- Job: removable cover of a small classroom robot. Pupils lift the whole robot (400 g) by it; a teacher takes it off by hand, without tools.
- Datum: centre of the bumper's rim plane, z up, front −y.
- Groove in the rim: radius 60.3 to 62.5, 5 deep. Pockets at ±x reach radius 63.8, 3.2 high from the groove's floor, over 18°. The inner lip is missing for 44° there.
- Bezel on the bumper's front: 66 x 22.2 with round ends, centred on the rim plane.
- Camera lens: 17.2 across, level, centre at z 34.5, front at y −57.5.
- Inside: camera board corners at (±16, −37, 50.5) and its bracket's at (±18.6, −39, 48.1); a circuit board of radius 55 at z 15.
- Outside: stay within the rim's radius of 64.6, and below z 77.
- Indoor use. 400 a year.

A shell of radius 63 stays inside the rim, so walls hit the bumper and not the cover. The camera board's corners lie √(16² + 37² + 50.5²) = 64.6 mm from the centre, outside a plain hemisphere. A ball of radius 36 is therefore blended in as a brow and clears them by 1.3 mm, and the bracket's corners by 0.8.

PETG bends at the catch without cracking. Printing suits the volume and the outward barbs, which a plain two-part mould would not release. It stands on its skirt, with supports inside where they don't show.

The 1.6 mm wall ends in a skirt set in by 0.8. Two barbs, 1.4 proud, catch by 1.1 beyond the groove's outer wall. Their undersides slope, so they click in. Pressing the sides draws them out.

The front notch is 0.3 mm larger than the bezel all round and sets the dome's angle. The lens hole is 18.2 mm, with a lead-in inside. Pushed straight down, the wall below this hole would strike the lens by up to 1.7 mm. So the dome goes on front first, tipped forward by 5°, and comes off rear first.

CAD program (build123d, mm):

```python
"""Dome. It comes off by hand, and so gives access to joystick, USB sockets and serial socket. Origin at the centre of the hemisphere."""

from math import cos, radians, sin
from build123d import *

PRINT_GAP, LEAD_IN = 0.3, 0.5
RIM_Z = 33
BEZEL_W = 66
BEZEL_H = 22.2
DOME_R = 63
DOME_WALL = 1.6
BROW_R, BROW_OUT, BROW_RISE, BROW_BLEND = 36, 34, 48, 6
SKIRT_H, SKIRT_STEP = 5, 0.8
SKIRT_R = DOME_R - SKIRT_STEP
BARB = 1.4
BARB_H = 2.8
BARB_ARC = 14
LENS_D = 17.2
LENS_GAP = 0.5
LENS_Z = 67.5


def sector(start):
    """The upright plane through the robot's axis at that angle from +x."""
    return Plane.XZ.rotated((0, 0, start))


def twin_ball(wall):
    """Half section of dome and brow about the line through their centres, wall inside the skin."""
    with BuildSketch(Plane(origin=(0, 0, 0), x_dir=(0, -cos(radians(BROW_RISE)), sin(radians(BROW_RISE))), z_dir=(1, 0, 0))) as section:
        Circle(DOME_R - wall)
        with Locations((BROW_OUT, 0)):
            Circle(BROW_R - wall)
        fillet([v for v in section.vertices() if abs(v.Y) > 1], BROW_BLEND + wall)
        Rectangle(4 * DOME_R, 2 * DOME_R, align=(Align.CENTER, Align.MIN), mode=Mode.INTERSECT)
    return section.sketch


brow_axis = Axis((0, 0, 0), (0, -cos(radians(BROW_RISE)), sin(radians(BROW_RISE))))
inside = SKIRT_R - DOME_WALL
skin, room = twin_ball(0), twin_ball(DOME_WALL)
with BuildPart() as dome:
    revolve(skin, brow_axis)
    revolve(room, brow_axis, mode=Mode.SUBTRACT)
    split(bisect_by=Plane.XY)
    # Skirt that enters the bumper's groove
    with BuildSketch(Plane.XZ):
        Polygon((inside, -SKIRT_H), (SKIRT_R - PRINT_GAP, -SKIRT_H), (SKIRT_R, PRINT_GAP - SKIRT_H), (SKIRT_R, -SKIRT_STEP), (DOME_R, 0),
                (SKIRT_R - PRINT_GAP, SKIRT_H), (inside, 0), align=None)
    revolve(axis=Axis.Z)
    # A barb on each side: squeezing the dome draws them out of their pockets
    for side in (0, 180):
        with BuildSketch(sector(side - BARB_ARC / 2)):
            Polygon((SKIRT_R - 1, PRINT_GAP - SKIRT_H), (SKIRT_R, PRINT_GAP - SKIRT_H), (SKIRT_R + BARB, BARB_H - 0.2 - SKIRT_H),
                    (SKIRT_R + BARB, BARB_H - SKIRT_H), (SKIRT_R - 1, BARB_H - SKIRT_H), align=None)
        revolve(axis=Axis.Z, revolution_arc=BARB_ARC)
    # Lens hole, and the notch over the bezel that clocks the dome
    with BuildSketch(Plane.XZ):
        with Locations((0, LENS_Z - RIM_Z)):
            Circle(LENS_D / 2 + LENS_GAP)
        SlotOverall(BEZEL_W + 2 * PRINT_GAP, BEZEL_H + 2 * PRINT_GAP)
        Rectangle(BEZEL_W + 2 * PRINT_GAP, 2 * SKIRT_H, align=(Align.CENTER, Align.MAX))
    extrude(amount=2 * DOME_R, mode=Mode.SUBTRACT)
    # Lead-in for the lens
    lens_hole = dome.faces().filter_by(GeomType.CYLINDER).sort_by(Axis.Z)[-1]
    chamfer([e for e in lens_hole.edges() if e.geom_type != GeomType.LINE and ((e @ 0.5) - brow_axis.direction * BROW_OUT).length < BROW_R - DOME_WALL / 2], LEAD_IN)

result = dome.part
```
